In the steering head of a boat's drive, a worm gearmotor turns a 72-tooth sector of module 1.5 and 20° pressure angle at a quarter of its own speed, with the axes 67.5 mm apart. Needed is the small gear on the motor's shaft: 48 a year. Heights count from the underside of the sector, whose teeth are 12 mm wide. The shaft hangs from above, 10 mm thick, ends at 0.5 and is cross-drilled 4 mm at 19; the plate that carries the motor is at 28.5. Below lies a plastic bush, 16 mm bore, from -0.5 to -6.5. The motor gives 8 N·m, and up to 15 N·m for moments. The head is dry and the teeth are greased.

A quarter of 72 makes 18 teeth, 27 mm on the pitch circle. At 15 N·m the teeth carry 15/0.0135 = 1.1 kN. Over 12 mm of width that bends their roots with about 200 MPa, so I take 42CrMo4, turn the blank and hob the teeth.

That force would also bend the motor's overhung shaft and push the gears apart. A journal below the teeth, 15.97 mm across and 6.5 mm long, runs in the bush and supports the free end.

Above the teeth a 22 mm hub rises to 26 mm, 2.5 mm short of the plate. It is thinner than the teeth's root circle of 23.25 mm, so the hob runs out freely. A 4 mm pin crosses hub and shaft at 19; at 15 N·m each of its two shear planes takes 1.5 kN, or 120 MPa. The hole is reamed 0.02 mm under size to keep the pin. Journal, rim and 10 mm bore come from one chucking, since the journal has only 0.03 mm of play in its bush, and the teeth are cut on that bore.

The model, in build123d:

```python
"""Pinion. Pinned on the motor's shaft; its journal runs in the head's base."""

from math import acos, cos, pi, radians, sin, tan
from build123d import *

UP = (Align.CENTER, Align.CENTER, Align.MIN)
SIDES = (-1, 1)  # the two flanks of a tooth gap
LEAD_IN = 0.5
DOWEL_GRIP = 0.02  # a dowel that nothing else keeps is pressed, with retaining compound, into a hole reamed so much under
STOCK_PLAY = 0.03
MODULE = 1.5
PINION_TEETH = 18
BACKLASH = 0.1
PRESSURE_ANGLE = 20
GEAR_W = 12
GEAR_H = 26
PINION_HUB = 22
PINION_PIN_Z = 19
PINION_BUSH = (16, 18, 6, 24, 1)
PINION_JOURNAL = 6.5
WORM_SHAFT = (10, 32)
PINION_PIN = (4, 20)
AFT = Rot(0, 90, 0)  # lays a piece's z along x


def rod(d, z0, z1, mode=Mode.ADD):
    """A cylinder along z, at each of the current places."""
    with Locations((0, 0, min(z0, z1))):
        Cylinder(d / 2, abs(z1 - z0), align=UP, mode=mode)


def drill(places, d, deep, over=1):
    """Holes that go in against each place's z."""
    with Locations(*places):
        rod(d, over, -deep, Mode.SUBTRACT)


def stepped(z, *seats, bore=False):
    """A contour of (diameter, z) that starts at z and runs along seats (diameter, end); each proud corner has a lead-in."""
    out, points = -1 if bore else 1, []
    for k, (d, end) in enumerate(seats):
        a, b = (min(LEAD_IN, max(0, out * (d - seats[i][0]) / 4)) if 0 <= i < len(seats) else LEAD_IN for i in (k - 1, k + 1))
        points += [(d - 2 * a * out, z), (d, z + a)][a == 0:] + [(d, end - b), (d - 2 * b * out, end)][b == 0:]
        z = end
    return points


def turned(outside, inside=(), mode=Mode.ADD):
    """Revolves two contours of (diameter, z), each rising in z; (diameter, z, r) is reached by an arc that bulges outward."""
    inside = inside or [(0, outside[0][1]), (0, outside[-1][1])]
    with BuildSketch(Plane.XZ) as sketch:
        with BuildLine():
            for a, b in [*zip(outside, outside[1:]), *zip(inside, inside[1:]), (outside[0], inside[0][:2]), (outside[-1], inside[-1][:2])]:
                ends = (a[0] / 2, a[1]), (b[0] / 2, b[1])
                if len(b) > 2:
                    RadiusArc(*ends, -b[2])
                elif ends[0] != ends[1]:
                    Line(*ends)
        make_face()
    revolve(sketch.sketch, Axis.Z, mode=mode)


def radial(count, d, z, start=0):
    """Places that look out of a cylinder about z."""
    return [Rot(0, 0, start + k * 360 / count) * Pos(d / 2, 0, z) * AFT for k in range(count)]


def tooth_gap(teeth):
    """The gap that follows an involute tooth on +x."""
    pitch = MODULE * teeth / 2
    base, tip, root = pitch * cos(radians(PRESSURE_ANGLE)), pitch + MODULE, pitch - 1.25 * MODULE

    def flank(r, side):
        angles = acos(min(base / r, 1)), radians(PRESSURE_ANGLE)
        half = (pi * MODULE / 2 + BACKLASH) / (2 * pitch) - (tan(angles[1]) - angles[1]) + (tan(angles[0]) - angles[0])
        return r * cos(pi / teeth + side * half), r * sin(pi / teeth + side * half)

    start, past = root + 0.4 * MODULE, tip + 0.3 * MODULE
    with BuildSketch() as gap:
        with BuildLine():
            for side in SIDES:
                ThreePointArc(*[flank(r, side) for r in (start, pitch, past)])
            Line(flank(past, -1), flank(past, 1))
            ThreePointArc(flank(start, -1), (root * cos(pi / teeth), root * sin(pi / teeth)), flank(start, 1))
        make_face()
    return gap.sketch


PINION = (stepped(-PINION_JOURNAL, (PINION_BUSH[0] - STOCK_PLAY, 0), (MODULE * (PINION_TEETH + 2), GEAR_W), (PINION_HUB, GEAR_H)),
          stepped(-PINION_JOURNAL, (WORM_SHAFT[0], GEAR_H), bore=True))
PINION_HOLE = radial(1, PINION_HUB, PINION_PIN_Z)


def cut_teeth(teeth):
    gap = tooth_gap(teeth)
    with BuildSketch() as gaps:
        with PolarLocations(0, teeth):
            add(gap)
    extrude(gaps.sketch, GEAR_W, mode=Mode.SUBTRACT)


with BuildPart() as pinion:
    turned(*PINION)
    cut_teeth(PINION_TEETH)
    drill(PINION_HOLE, PINION_PIN[0] - DOWEL_GRIP, PINION_HUB + 1)

result = pinion.part
```
